Insulation between an earthed copper foil and the 550 V winding that is wound on top of it.

- Datum: coil axis; front is -y.
- Foil: 0.2 mm thick, 70 mm high, outer face at x = ±37.5 mm, y = -49.5 mm in front and +54.1 mm behind.
- The foil's ends lap at the back from x = -5 to +5 mm, 0.4 mm apart, and must never touch. The end that comes round the -x side lies inside.
- An earth lead in a sleeve, up to 2.8 mm across, is soldered to the foil at the front centre, 14 mm above the lower edge of the coil room, and leaves downward.
- Flanges: 78 mm apart.
- Class B, 130 °C, varnished afterwards.
- One per coil, 2,000 a year.

Polyester fleece and film laminate meets class B, soaks up varnish and is wound straight from the roll, so the part needs no tooling.

It fills the whole 78 mm between the flanges. That carries it 4 mm past the foil at both ends, so the foil has no bare edge facing the winding above. The general thickness is 0.5 mm.

The first turn starts between the foil's lapped ends. It fills the 0.4 mm gap and runs on to x = 10 mm, 5 mm beyond the inner end, so the edge of that end is covered too.

In front the barrier builds up to 3.5 mm. A channel 2.8 mm wide and 16.8 mm high beds the earth lead and its joint, with 0.7 mm of insulation still over them. The next winding then lies on a smooth bow instead of a lump.

CAD program (CadQuery, mm):

```python
"""Outer barrier. Its first turn is tucked between the screen's ends; in front it beds the screen's lead"""

import cadquery as cq

CORE_W = 168
STACK = 72
TONGUE = CORE_W / 3
WINDOW_H = CORE_W / 2
BOBBIN_H, FLANGE_T = WINDOW_H - 0.4, 2.8
FLANGE_L = 160
TUBE_WALL = 2.3
TUBE_R = 3
TUBE_X, TUBE_Y = TONGUE / 2 + TUBE_WALL, STACK / 2 + TUBE_WALL
COIL_H = BOBBIN_H - 2 * FLANGE_T
BARRIER_T = 0.5
SCREEN_T = 0.2
SCREEN_LAP = 10
SECONDARY = (6.5, 4, 8)  # four layers, both joints behind
SCREENED = (SECONDARY[0] + 2 * BARRIER_T + SCREEN_T, 7, 8.6)  # the screen's joint in front, its lap behind
LAPPED = (*SECONDARY[:2], SCREENED[2])  # what the screen's outer end follows
SCREEN_Y = TUBE_Y + SECONDARY[0] + SECONDARY[1] + BARRIER_T + SCREEN_T
LEAD_HOLE = 2.8
SCREEN_JOINT = 14  # the screen's lead is wound in this deep


def oval(outline, grow=0):
    """A turn lies tight on the corners and through the windows, and bows out at both ends."""
    build, front, rear = outline
    x, y = TUBE_X - TUBE_R, TUBE_Y - TUBE_R
    return (
        cq.Workplane("XY", origin=(0, 0, -COIL_H / 2))
        .moveTo(-x, -y)
        .threePointArc((0, -y - front), (x, -y))
        .lineTo(x, y)
        .threePointArc((0, y + rear), (-x, y))
        .close()
        .offset2D(TUBE_R + build + grow)
        .extrude(COIL_H)
    )


def layer(inside, outside):
    return outside.cut(inside)


def screen_end(outline, side):
    """The foil from the middle of the front, round one side, to half a lap past the middle of the back."""
    block = cq.Workplane("XY").box(FLANGE_L, FLANGE_L, 2 * COIL_H)
    front = block.translate((side * FLANGE_L / 2, -FLANGE_L / 2, 0))
    rear = block.translate((side * (FLANGE_L - SCREEN_LAP) / 2, FLANGE_L / 2, 0))
    foil = layer(oval(outline, BARRIER_T), oval(outline, BARRIER_T + SCREEN_T))
    return foil.intersect(front.union(rear))


first_turn = layer(oval(SECONDARY, BARRIER_T + SCREEN_T), oval(SCREENED)).intersect(
    cq.Workplane("XY").box(FLANGE_L, FLANGE_L, 2 * COIL_H).translate((SCREEN_LAP - FLANGE_L / 2, 0, 0))
)
lead_hole = (
    cq.Workplane("XY")
    .box(LEAD_HOLE, 2 * LEAD_HOLE, 2 * (SCREEN_JOINT + LEAD_HOLE))
    .translate((0, -SCREEN_Y, -COIL_H / 2))
)

barrier = (
    layer(oval(LAPPED, BARRIER_T + SCREEN_T), oval(SCREENED))
    .union(first_turn)
    .cut(screen_end(LAPPED, 1))
    .cut(lead_hole)
)

result = barrier
```
